Each drive wheel of a 70 kg floor cleaning robot hangs on a trailing arm, so that a spring can press it onto uneven floors. Design the arm. Positions are from the pivot axis.

- Pivot: an 8 mm pin in a bronze bush, 12 mm outside and 25 mm long, between fork walls 26 mm apart.
- Wheel motor: fixed 16 mm shaft with flats, 95 mm behind and 22 mm below. A collar meets the arm's outer face; an M12 nut closes on the inner face. The shaft must not turn under 16 N m.
- Spring: 25 mm outside, standing on the arm 135 mm behind and 19.5 mm above. A fixed post runs down through it, 10 mm thick where it passes the arm. Inside the spring it steps out to 17.5 mm, and this step meets the arm's top to end the way up.
- Travel: wheel end 9.3° down, 3° up.
- The base plate's top is 21 mm below the pivot, with an opening from 41 to 122 mm behind it.
- Tyre load: up to 350 N, 40 mm outboard of the arm's middle.
- Wet floors; 600 arms a year.

At 600 a year a casting tool is hard to repay, and the two bores must be parallel. So the arm is milled from 6061-T6, with the outline and both bores cut from one side.

It is 25.4 mm thick, which leaves 0.3 mm each side in the fork. That width holds the full bush, and the bush needs its length: the offset tyre tilts the arm with 350 × 0.04 = 14 N m.

The shaft sits in a plain 16 mm bore in a boss that dips through the plate's opening. The nut's clamp has to hold the 16 N m, to be tested, and an M6 set screw from below bears on its flat, with 10 mm of thread under the bore.

Behind the boss the arm thins to a 14 mm tail, which clears the base plate as the wheel drops. The post's step ends the way up 144 mm back, and the tail takes 350 × 95/144 = 231 N there. At 29 mm from the boss that bends it to 8 MPa. A 14 mm hole lets the post pass as the arm tilts, and the flat round it seats the spring.

CAD program (CadQuery, mm):

```python
"""Swing arm."""

import cadquery as cq

WHEEL_X = 390
WHEEL_D = 140
AXLE_D = 16
PIVOT_X = 485
PIVOT_Z = 92
BUSH_D = 12
ARM_T = 25.4
ARM_TOP = 19.5
ARM_UNDER = 5.5
ARM_BOSS = 18
ARM_TAIL = -135
ARM_AXLE = (WHEEL_X - PIVOT_X, WHEEL_D / 2 - PIVOT_Z)
ARM_POST_HOLE = 14


def outline(*points):
    """A polygon; a third number rounds that corner."""
    corners = [p[:2] for p in points]
    sketch = cq.Sketch().polygon(corners + corners[:1])
    for p in points:
        if len(p) > 2 and p[2]:
            corner = cq.selectors.NearestToPointSelector((p[0], p[1], 0))
            sketch = sketch.reset().vertices(corner).fillet(p[2])
    return sketch.reset()


def arm_outline():
    x, z = ARM_AXLE
    tail = ARM_TAIL - 14
    boss = [(x - 20, ARM_UNDER, 10), (x - 14, z - ARM_BOSS, 14), (x + 15, z - ARM_BOSS, 14), (x + 40, -12, 20)]
    return outline((12, 12, 11), (x, ARM_TOP, 20), (tail, ARM_TOP, 2), (tail, ARM_UNDER, 2), *boss, (12, -12, 11))


x, z = ARM_AXLE
bush_hole = cq.Workplane("XZ").circle(BUSH_D / 2).extrude(ARM_T, both=True)
axle_hole = cq.Workplane("XZ").center(x, z).circle(AXLE_D / 2).extrude(ARM_T, both=True)
boss_hole = cq.Workplane("XY", origin=(x, 0, z)).circle(6 / 2).extrude(-ARM_BOSS)
post_hole = (
    cq.Workplane("XY", origin=(ARM_TAIL, 0, ARM_TOP))
    .circle(ARM_POST_HOLE / 2)
    .extrude(ARM_UNDER - ARM_TOP)
)

result = (
    cq.Workplane("XZ")
    .placeSketch(arm_outline())
    .extrude(ARM_T / 2, both=True)
    .cut(bush_hole)
    .cut(axle_hole)
    .edges("%CIRCLE")
    .filter(lambda e: e.IsClosed())
    .chamfer(0.4)
    .cut(boss_hole)
    .cut(post_hole)
)
```
